- Floor on a mower's round deck, carrying motor, battery and electrics under a cover. Sixty yearly.
- Datum: deck centre, X right, Y rearward, Z from the deck's top, which is flat to radius 250.
- Blade motor: 70 mm nose at centre, four M8 on a 150 circle at 45°.
- Deck screws M6: (±45,−160), (±147,140).
- Battery, 11 kg, M6: (±147,118), (±147,210). Roll-over pulls 400 N at each.
- Shelf posts M5: (−76,21), (−74,−52), (76,−56), (146,58).
- Cable clips M5: (±75.6,−155.1), (−130,−30).
- Electrical units M4: (±61,−115), (108,56), (108,−46), (−112,58), (−112,2), (−101,−32), (−101,−80), (99.3,−75.6), (84.7,−108.4), (±86,293).
- Cover: inner faces X ±161, Y 318, slanting from (±161,3) to (±75,−194) in front and from (±161,249) to (±92,318) behind; M5 screws at Z 16: Y 68 each side, X ±55 behind.
- Deck lugs: inner faces X ±157.5, from Y 239.
- Rear cables, 12 mm plugs: down at (±145,242).
- Rain may enter.

Nearly everything here is a fixing point, so one laser-cut sheet with all holes in it keeps positions true and needs no jig. I choose 2 mm mild steel, because it holds pressed-in studs well. Flat, it would not take the battery's 400 N a stud in a roll-over: the rear studs stand 70 mm behind the last deck screws, and 2 × 400 N × 70 mm = 56 N m on the 100 mm of sheet left between windows and holes makes about 840 MPa, where this steel yields at 235. So both side tabs run on rearward to Y 228, 25 mm high and on the same bend line; as flanges they bring this down to about 85 MPa. Zinc plating protects it from damp.

Three tabs are bent up, 25 mm high, to meet the cover's screws. The side tabs stand 0.2 mm inside the cover's walls, so it drops over them. Their 6.4 mm holes take M5 clinch nuts.

Behind the deck the sheet runs on to Y 314 and closes the cover from below. It steps in to X ±156 beside the lugs, leaving 1.5 mm. Between each side tab and its lug, a gap of 4 by 11 mm stays open along the cover's wall. Two slots, 24 by 13 mm, let the rear cables' plugs through.

A 70.4 mm hole centres the motor's nose. Four windows, 50 by 150 mm, lie under the battery, where nothing is fixed, and save almost 0.5 kg.

CAD program (CadQuery, mm):

```python
"""Chassis."""

import math
import cadquery as cq

CLEAR = {3: 3.4, 4: 4.5, 5: 5.5, 6: 6.6, 8: 9, 10: 10.5}  # clearance holes
CLINCH_HOLE = {3: 4.2, 5: 6.4}


def polar(radius, angle, centre=(0, 0)):
    return centre[0] + radius * math.cos(math.radians(angle)), centre[1] + radius * math.sin(math.radians(angle))


def both_sides(points):
    """The right half of an outline or hole pattern, and its mirror image."""
    return [*points, *[(-x, y) for x, y in reversed(points)]]


PIVOT_T = 3  # flange thickness of the bush in the deck's lug
CLIP_HX = 13
NOSE_HOLE = 72  # in the deck, for the blade motor's nose; the chassis's own hole is 1.6 smaller
MOTOR_BOLTS = [polar(75, a) for a in (45, 135, 225, 315)]  # four M8 on a 150 circle
CHASSIS_BOLTS = both_sides([(45, -160), (147, 140)])
PLATE_X = 152
PIVOT_PLAY = 0.5
PIVOT_SHIM = (8.4, 24, 2)  # peeled or doubled, 0 to 4 a side, to suit the welded widths of deck and frame
LUG_X = PLATE_X + PIVOT_SHIM[2] + PIVOT_PLAY + PIVOT_T
ACT_LEAD_Y = -17
COVER_T = 2
COVER_HALF = 163
COVER_REAR_Y = 320
LUG_NOTCH = (236, 10)
COVER_SCREW_Y, COVER_SCREW_X, COVER_SCREW_Z = 68, 55, 16
CHASSIS_T, CHASSIS_PLAY, TAB_W, TAB_REAR_W, TAB_H = 2, 0.2, 180, 150, 21
TAB_Y = 138  # middle of the side tabs: as flanges they carry the battery's rear studs in a roll-over
CHASSIS_HALF = COVER_HALF - COVER_T - CHASSIS_PLAY - 2 * CHASSIS_T
CHASSIS_REAR = COVER_REAR_Y - COVER_T - 2 * CHASSIS_T
# Behind the deck the chassis closes the cover from below
CHASSIS_OUTLINE = both_sides([(80, -172), (CHASSIS_HALF, 5), (CHASSIS_HALF, LUG_NOTCH[0]), (LUG_X - 1.5, LUG_NOTCH[0]), (LUG_X - 1.5, 252), (94, CHASSIS_REAR)])
FLOOR_SLOT, FLOOR_SLOTS = (24, 13), both_sides([(145, 242)])  # the rear motor cables go down here, plug first
WINDOW, WINDOWS = (50, 150), both_sides([(32, 165), (96, 165)])  # under the battery
BOX_Y = 170
EAR_X = 147
EAR_YS = (-52, 40)
BATTERY_STUDS = both_sides([(EAR_X, y) for y in EAR_YS])
POSTS = [(-76, 21), (-74, -52), (76, -56), (146, 58)]
FOOT_L = 12
DRIVER = (110, 62, 26)
BLADE_DRIVER = (90, 58, 44)
CONTACTOR = (44, 44, 52)
BLOCK = (36, 36, 58)
TILT_SWITCH, TILT_SWITCH_AT, RESISTOR, RESISTOR_AT = (24, 24, 20), (92, -92, 66), (160, 32, 22), (0, 293, 0)
FRONT_DRIVER_AT = (0, -115, 0)
BLADE_DRIVER_AT = (108, 5, 90)
CONTACTOR_AT = (-112, 30, 90)
BLOCK_AT = (-101, -56, 90)
FRONT_KNEE, FRONT_CLIP_TURN, FRONT_CLIP_AT = (69.5, -135), 35, 16.5  # the front motor cables turn between plug and clip, so that each clip aims through its notch
FRONT_CLIP = polar(FRONT_CLIP_AT, -FRONT_CLIP_TURN, FRONT_KNEE)
CHASSIS_CLIPS = [*[(side * FRONT_CLIP[0], FRONT_CLIP[1], -90 - side * FRONT_CLIP_TURN) for side in (1, -1)], (-130, ACT_LEAD_Y, -90)]  # x, y, turn: they hold the cables of motors and actuators


def folded_tab(width, nuts, radius, t):
    """A bend and the upright tab beyond it, on a sheet's edge along X, with Y pointing out of the sheet."""
    lift = t + radius
    top = lift + TAB_H
    centre = (0, lift)
    return (
        cq.Workplane("YZ")
        .moveTo(0, 0)
        .threePointArc(polar(lift, -45, centre), (lift, lift))
        .lineTo(lift, top)
        .lineTo(radius, top)
        .lineTo(radius, lift)
        .threePointArc(polar(radius, -45, centre), (0, t))
        .close()
        .extrude(width / 2, both=True)
        .edges("|Y")
        .fillet(5)
        .cut(
            cq.Workplane("XZ")
            .pushPoints([(x, COVER_SCREW_Z) for x in nuts])
            .circle(CLINCH_HOLE[5] / 2)
            .extrude(-2 * lift)
        )
    )


def feet(size, at=(0, 0, 0)):
    """The two fixing holes of an electrical unit that stands at x, y, turned by an angle."""
    return [polar((size[0] + FOOT_L) / 2, at[2] + a, at) for a in (0, 180)]


CHASSIS_STUDS = [*feet(DRIVER, FRONT_DRIVER_AT), *feet(BLADE_DRIVER, BLADE_DRIVER_AT), *feet(CONTACTOR, CONTACTOR_AT), *feet(BLOCK, BLOCK_AT),
                 *feet(TILT_SWITCH, TILT_SWITCH_AT), *feet(RESISTOR, RESISTOR_AT)]
BOX_STUDS = [(x, y + BOX_Y) for x, y in BATTERY_STUDS]
CHASSIS_CLIP_STUDS = [polar(CLIP_HX, at[2], at) for at in CHASSIS_CLIPS]

# x, y, turn, width, nuts
tabs = [(side * CHASSIS_HALF, TAB_Y, -90 * side, TAB_W, [side * (TAB_Y - COVER_SCREW_Y)]) for side in (-1, 1)]
tabs.append((0, CHASSIS_REAR, 0, TAB_REAR_W, [-COVER_SCREW_X, COVER_SCREW_X]))

chassis = cq.Workplane("XY").polyline(CHASSIS_OUTLINE).close().extrude(CHASSIS_T)
for d, places in ((NOSE_HOLE - 1.6, [(0, 0)]), (CLEAR[8], MOTOR_BOLTS), (CLEAR[6], CHASSIS_BOLTS), (4, CHASSIS_STUDS), (5, POSTS + CHASSIS_CLIP_STUDS), (6, BOX_STUDS)):
    chassis = chassis.cut(cq.Workplane("XY").pushPoints(places).circle(d / 2).extrude(CHASSIS_T))
chassis = chassis.cut(cq.Workplane("XY").pushPoints(FLOOR_SLOTS).slot2D(*FLOOR_SLOT, 90).extrude(CHASSIS_T))
chassis = chassis.cut(cq.Workplane("XY").pushPoints(WINDOWS).rect(*WINDOW).extrude(CHASSIS_T).edges("|Z").fillet(10))
for x, y, turn, width, nuts in tabs:
    tab = folded_tab(width, nuts, CHASSIS_T, CHASSIS_T)
    chassis = chassis.union(tab.rotate((0, 0, 0), (0, 0, 1), turn).translate((x, y, 0)))

result = chassis
```
